Design the fixed mast upright on the +y side of a stacker. Datum: x back toward the forks, y from the centre line, z from the floor.

A 70.4 mm roller on the moving mast runs up and down in it, centred on x 750.5. Its tread spans y 255 to 283 and its thrust pad reaches y 284.8. At full lift it stands at z 1,582 and presses with 17 kN, forward or back. A second 70.4 mm roller is fixed near the top at x 781.7, z 1,926, with its tread at y 252 to 280, and must turn freely.

The upright is welded to a support leg whose outer face is y 255, to a body wall that ends at y 300, x 700 to 705, and to cross ties that meet it at x 700, up to z 1,981. It passes 6 kN m down to the body. Three M5 cable clips sit on its front at y 276, z 1,150, 1,510 and 1,760. Build 300 a year.

A roller that presses both ways needs two facing tracks and a web to guide its side, which is a channel. Rolled mast channel gives all three with only sawing, so I use 101 × 45 × 15 mm in S355, which welds well to the ties and leg.

Inside it measures 71 mm, 0.6 more than the roller. The flanges end at y 255, so the whole tread bears on them. The web's inner face at 285 leaves the thrust pad 0.2.

Bending is 6 kN m on a section modulus of 58,800 mm³: 102 MPa. Contact is harder on it. 17 kN on a 27 mm line gives about 810 MPa, over twice the yield, so the track will roll in and its wear must be tested.

The top is sawn at a slant of 50 degrees. The front flange still reaches the top tie at 1,981, while the rear one ends 12 mm clear of the fixed roller. Three M5 threads take the clips. Right through the 15 mm front flange, the lower two would open into the moving roller's track: there they would cut its 27 mm line to 22, and their edges could chip under the load. So all three are blind: drilled 11 mm deep, point included, and tapped 8 mm. That leaves 4 mm of steel under the track. I ask the clips' designer for M5 × 8 screws in place of M5 × 10: through a clip's 1 mm band the long ones enter 9 mm and would jam before they clamp, the short ones 7 mm.

CAD program (CadQuery, mm):

```python
"""Far outer rail."""

import math
import cadquery as cq


def tan(degrees):
    return math.tan(math.radians(degrees))


RAIL_W, RAIL_H, RAIL_WALL = 101, 45, 15
OUTER_X, OUTER_Y, OUTER_Z = 700, 300, (30, 1981)
RAIL_MITRE = 50  # the rail is sawn on the slant to make room for the top roller
CLIP_Y = 276
CLIP_Z = (1150, 1510, 1760)
CLIP_THREAD = 8  # blind, since the moving roller's track lies behind the lower two
CLIP_CORE, CLIP_DEEP, CLIP_POINT = 4.2, 11, 1.3  # the drill, its depth with the point, and the point


def rail_section(x, y):
    """The mast channel, open toward the middle: its front at x, its back at y."""
    w, h, t = RAIL_W, RAIL_H, RAIL_WALL
    return [(x, y), (x, y - h), (x + t, y - h), (x + t, y - t), (x + w - t, y - t), (x + w - t, y - h), (x + w, y - h), (x + w, y)]


def outer_rail():
    rail = (
        cq.Workplane("XY", origin=(0, 0, OUTER_Z[0]))
        .polyline(rail_section(OUTER_X, OUTER_Y))
        .close()
        .extrude(OUTER_Z[1] - OUTER_Z[0])
    )
    offcut = (
        cq.Workplane("XZ", origin=(OUTER_X, OUTER_Y, OUTER_Z[1]))
        .polyline([(0, 0), (RAIL_W, 0), (RAIL_W, -RAIL_W * tan(RAIL_MITRE))])
        .close()
        .extrude(RAIL_H)
    )
    return rail.cut(offcut)


def clip_hole(z):
    """The threaded hole for a clip, with the drill's core and point behind it."""
    return (
        cq.Workplane("XY", origin=(OUTER_X, CLIP_Y, z))
        .polyline([
            (0, 0),
            (0, 2.5),
            (CLIP_THREAD, 2.5),
            (CLIP_THREAD, CLIP_CORE / 2),
            (CLIP_DEEP - CLIP_POINT, CLIP_CORE / 2),
            (CLIP_DEEP, 0),
        ])
        .close()
        .revolve(360, (0, 0, 0), (1, 0, 0))
    )


rail = outer_rail()
for z in CLIP_Z:
    rail = rail.cut(clip_hole(z))

result = rail
```
